The output end of a submersible gearmotor needs a casing that holds two bearings and carries the whole drive. From its joint with the gear ring, an 80 × 18 mm bearing lies at 9 to 27 mm and a 72 × 17 mm one at 52 to 69 mm, loaded with up to 5.2 and 8.6 kN. The ring has a 124 mm register, a 110.6 mm bore, six M8 bolts and two 8 mm dowels on a 142 mm circle; a 98 mm pin flange turns between −8 and 6 mm. At 90 mm the mounting plate has a 140 mm bore and six M10 bolts on a 160 mm circle. A seal cover with a 72 mm spigot and four M6 screws on a 90 mm circle closes the end at 96 mm. Torque peaks at 323 N·m. Oil stands as high as the axis and is filled, checked and drained in place. Depth 10 m; 240 a year.

Two flanges with a thick neck between them make a natural sand casting. Grey iron is stiff and bores cleanly. It is cast solid with 2.5 mm of stock at the joints and parted through the axis.

The bores step down from the gear end: 110.6, 80 and 72 mm. They can be cut in one holding, which keeps the bearings in line. The first continues the ring's bore, so no oil stays behind a lip when it drains. The 80 mm seat lets its bearing float. A circlip groove and the seal cover hold the other.

The neck is 108 mm across, with 18 mm of wall over the smaller bore. Four 8 mm ribs tie it to the flanges, and the upper one carries the filler's boss. The level port lies on the rim at axis height, and the drain lies near the bottom.

An 8 mm spigot with an O-ring groove seals the gear joint.

The model, in CadQuery:

```python
"""Output housing."""

import math
import cadquery as cq

BREAK, LEAD = -0.5, -1  # chamfers: a broken edge, a lead-in
NOOK = 0.5  # inside radius at a turned shoulder
PLAY = 0.1
LIGHT = 0.01
STOCK = 2.5  # machining stock on castings
CAST_R, RIB_R = 3, 2  # fillets of the castings, and at the feet of their ribs
TAP_DRILL = {4: 3.3, 6: 5, 8: 6.8, 10: 8.5, 12: 10.2}
B6207 = (35, 72, 17)
B6208 = (40, 80, 18)
CLIP_72 = (72, 75, 2.5, 6.4, 2.65)
GROOVE_DEPTH = 2
GROOVE_W = 3.3
GROOVE_IN = 2.5
TRACK_Y = 415
BEAM = 50
PLATE_T = 10
HOUSING_LEN = 90
SPIGOT = 8
PLATE_AT = TRACK_Y - BEAM / 2 - PLATE_T
HOUSING_AT = PLATE_AT - HOUSING_LEN
FLANGE_D, FLANGE_T, PILOT_D, PILOT_H, FLANGE_PCD, FLANGE_BOLTS = 190, 15, 140, 6, 160, 6  # the flange of a size 0 cycloidal reducer
CASE_D = 160
CASE_T = 18
NECK_D = 108
NECK_RIB = 8
TIE_R, TIES, TIE_ANGLE = 71, 6, 30
DOWEL_D, DOWEL_LEN, DOWEL_ANGLE = 8, 20, 60
GEAR_REGISTER = 124
OIL_AT, OIL_BOSS_D, OIL_FACE = 42, 22, 62  # the filler
RIM_PORT_AT, RIM_PORT_FACE, LEVEL_ANGLE, DRAIN_ANGLE = 9, 79, 0, 285  # the level plug, as high as the axis, and the drain at the floor of the gear room
PORT_SPOT_D = 16
PIN_R = 56
RING_BORE = 2 * PIN_R - 1.4
INNER_BEARING_AT, OUTER_BEARING_AT = 299, 342
COVER_BOLT_R = 45
COVER_BOLTS = 4


def trace(points):
    """Corners (u, v), (u, v, radius) or (u, v, -chamfer) as a run of (start, middle of an arc or None, end)."""
    turns = []
    for k, (u, v, *size) in enumerate(points):
        here = cq.Vector(u, v)
        if not size:
            turns.append((here, None, here))
            continue
        back, ahead = ((cq.Vector(*points[n % len(points)][:2]) - here).normalized() for n in (k - 1, k + 1))
        half = math.acos(back.dot(ahead)) / 2
        leg = size[0] / math.tan(half) if size[0] > 0 else -size[0]
        middle = here + (back + ahead).normalized() * (size[0] * (1 / math.sin(half) - 1)) if size[0] > 0 else None
        turns.append((here + back * leg, middle, here + ahead * leg))
    run = []
    for turn, after in zip(turns, turns[1:] + turns[:1]):
        run += [turn, (turn[2], None, after[0])]
    return [part for part in run if (part[2] - part[0]).Length > 1e-6]


def outline(points, plane="XY"):
    run = trace(points)
    sketch = cq.Workplane(plane).moveTo(run[0][0].x, run[0][0].y)
    for _, middle, end in run:
        if middle is None:
            sketch = sketch.lineTo(end.x, end.y)
        else:
            sketch = sketch.threePointArc((middle.x, middle.y), (end.x, end.y))
    return sketch.close()


def section(points):
    """Half the section of a round piece: corners (radius, z)."""
    return outline(points, "XZ")


def band(inside, outside, start, end):
    """The half section of a plain ring."""
    return [(d / 2, z) for d, z in ((inside, start), (outside, start), (outside, end), (inside, end))]


def polar(radius, angle):
    return radius * math.cos(math.radians(angle)), radius * math.sin(math.radians(angle))


def circle_of(radius, count, first=0):
    return [polar(radius, first + 360 * k / count) for k in range(count)]


def tapped(size, thread, depth, drill=None):
    """The half section of a blind tapped hole that goes down from z = 0."""
    core = (drill or TAP_DRILL[size]) / 2
    return [(0, 0), (size / 2, 0), (size / 2, -thread), (core, -thread), (core, -depth), (0, -depth - core * math.tan(math.radians(20)))]


def turned(points):
    return section(points).revolve(360, (0, 0, 0), (0, 1, 0))


def seat(bearing, fit=LIGHT):
    return (bearing[1] - fit) / 2


def clip_groove(clip, face, way=1):
    """Root diameter, from and to of the groove of a circlip that lies on a bearing's face."""
    return (clip[1], *sorted((face, face + way * clip[4])))


def ring_groove(register, tip, way):
    """Root diameter, from and to of the O-ring groove in a spigot that runs back from its tip."""
    return (register - 2 * GROOVE_DEPTH, *sorted((tip + way * GROOVE_IN, tip + way * (GROOVE_IN + GROOVE_W))))


def groove_cut(groove, outside):
    root, start, end = groove
    return turned(band(root, root + 8, start, end) if outside else band(root - 8, root, start, end))


FLANGE_HOLES = circle_of(FLANGE_PCD / 2, FLANGE_BOLTS, TIE_ANGLE)
TIE_HOLES = circle_of(TIE_R, TIES, TIE_ANGLE)
DOWEL_HOLES = circle_of(TIE_R, 2, DOWEL_ANGLE)
COVER_HOLES = circle_of(COVER_BOLT_R, COVER_BOLTS, 45)
DOWEL_DEPTH = DOWEL_LEN / 2 + 3
COVER_THREAD, COVER_DEPTH = 12, 16


def spigot(register, tip, face, outside, play=PLAY):
    """A spigot from its tip to the joint face, and on over that face."""
    return [((register - play) / 2, tip, LEAD), ((register - play) / 2, face, NOOK), (outside / 2, face, BREAK)]


def drilled(d, depth):
    """The half section of a blind hole that goes down from z = 0."""
    return [(0, 0), (d / 2, 0), (d / 2, -depth), (0, -depth - d / 2 * math.tan(math.radians(20)))]


HOUSING_END = HOUSING_LEN + PILOT_H
INNER_SEAT = (INNER_BEARING_AT - HOUSING_AT - 1, INNER_BEARING_AT + B6208[2] - HOUSING_AT + 0.5)
HOUSING_BORE = [(RING_BORE / 2, -SPIGOT, BREAK), (RING_BORE / 2, INNER_SEAT[0], 0.8), (seat(B6208, -LIGHT), INNER_SEAT[0], LEAD),
                (seat(B6208, -LIGHT), INNER_SEAT[1], 0.8), (seat(B6207), INNER_SEAT[1], BREAK), (seat(B6207), HOUSING_END, LEAD)]
HOUSING_GEAR_END = spigot(GEAR_REGISTER, -SPIGOT, 0, CASE_D) + [(CASE_D / 2, CASE_T + 3)]
HOUSING_FLANGE_END = spigot(PILOT_D, HOUSING_END, HOUSING_LEN, FLANGE_D) + [(FLANGE_D / 2, HOUSING_LEN - FLANGE_T - 3)]
HOUSING_GROOVE = ring_groove(GEAR_REGISTER, -SPIGOT, 1)
HOUSING_CLIP_GROOVE = clip_groove(CLIP_72, OUTER_BEARING_AT - HOUSING_AT, -1)
PORT_THREAD = 12
OIL_PORTS = [(90, OIL_FACE, OIL_AT, OIL_BOSS_D + 4, B6207[1] / 2), *[(angle, RIM_PORT_FACE, RIM_PORT_AT, PORT_SPOT_D, RING_BORE / 2) for angle in (LEVEL_ANGLE, DRAIN_ANGLE)]]


def housing_casting():
    """Solid, parted through the axis at y = 0; two ribs lie in the parting and two square to it, the upper one with the filler's boss."""
    back, neck = HOUSING_LEN - FLANGE_T, NECK_D / 2
    case, flange, register, pilot = (d / 2 + STOCK for d in (CASE_D, FLANGE_D, GEAR_REGISTER, PILOT_D))
    root, tip = neck - 5, FLANGE_PCD / 2 - 6
    side = section([(root, CASE_T - 2), (OIL_FACE - 2, CASE_T - 2), (OIL_FACE - 2, OIL_AT + 12), (tip, back + 3), (root, back + 3)]).extrude(NECK_RIB, both=True)
    rib = (
        outline([(root, -NECK_RIB / 2), (tip, 1 - NECK_RIB / 2), (tip, NECK_RIB / 2 - 1), (root, NECK_RIB / 2)])
        .extrude(HOUSING_LEN)
        .intersect(side)
    )
    fins = cq.Workplane("ZX", origin=(0, neck - 6, OIL_AT)).circle(OIL_BOSS_D / 2 + 1).extrude(OIL_FACE + 2 - (neck - 6), taper=4)
    for angle in (0, 90, 180, 270):
        fins = fins.union(rib.rotate((0, 0, 0), (0, 0, 1), angle))
    body = turned([(0, -SPIGOT - STOCK), (register, -SPIGOT - STOCK, 2), (register, -STOCK, CAST_R), (case, -STOCK, 2), (case, CASE_T, 2), (neck, CASE_T + 5, 6),
                   (neck, back - 8, 6), (flange, back, 2), (flange, HOUSING_LEN + STOCK, 2), (pilot, HOUSING_LEN + STOCK, CAST_R), (pilot, HOUSING_END + STOCK, 2),
                   (0, HOUSING_END + STOCK)])
    # the feet of the ribs and the boss: edges that neither the body nor the fins had
    own_edges = cq.Compound.makeCompound(body.edges().vals() + fins.edges().vals())
    return (
        body.union(fins)
        .edges()
        .filter(lambda e: cq.Vertex.makeVertex(*e.positionAt(0.5).toTuple()).distance(own_edges) > 1e-3)
        .fillet(RIB_R)
    )


dowel = turned(drilled(DOWEL_D, DOWEL_DEPTH)).rotate((0, 0, 0), (1, 0, 0), 180)
screw = turned(tapped(6, COVER_THREAD, COVER_DEPTH))

housing = (
    housing_casting()
    .intersect(turned(HOUSING_BORE + HOUSING_FLANGE_END + HOUSING_GEAR_END[::-1]))
    .cut(groove_cut(HOUSING_GROOVE, True))
    .cut(groove_cut(HOUSING_CLIP_GROOVE, False))
    .cut(cq.Workplane("XY").pushPoints(TIE_HOLES).circle(8 / 2).extrude(CASE_T + 6))
)
for x, y in DOWEL_HOLES:
    housing = housing.cut(dowel.translate((x, y, 0)))
for x, y in COVER_HOLES:
    housing = housing.cut(screw.translate((x, y, HOUSING_END)))
housing = housing.cut(
    cq.Workplane("XY", origin=(0, 0, HOUSING_LEN)).pushPoints(FLANGE_HOLES).circle(10 / 2).extrude(-(FLANGE_T + 8))
)
for angle, face, z, spot, mouth in OIL_PORTS:
    port = turned(tapped(10, PORT_THREAD, face - mouth + 1, 9)).union(cq.Workplane("XY").circle(spot / 2).extrude(5))
    housing = housing.cut(
        port.rotate((0, 0, 0), (0, 1, 0), 90).translate((face, 0, z)).rotate((0, 0, 0), (0, 0, 1), angle)
    )

result = housing
```
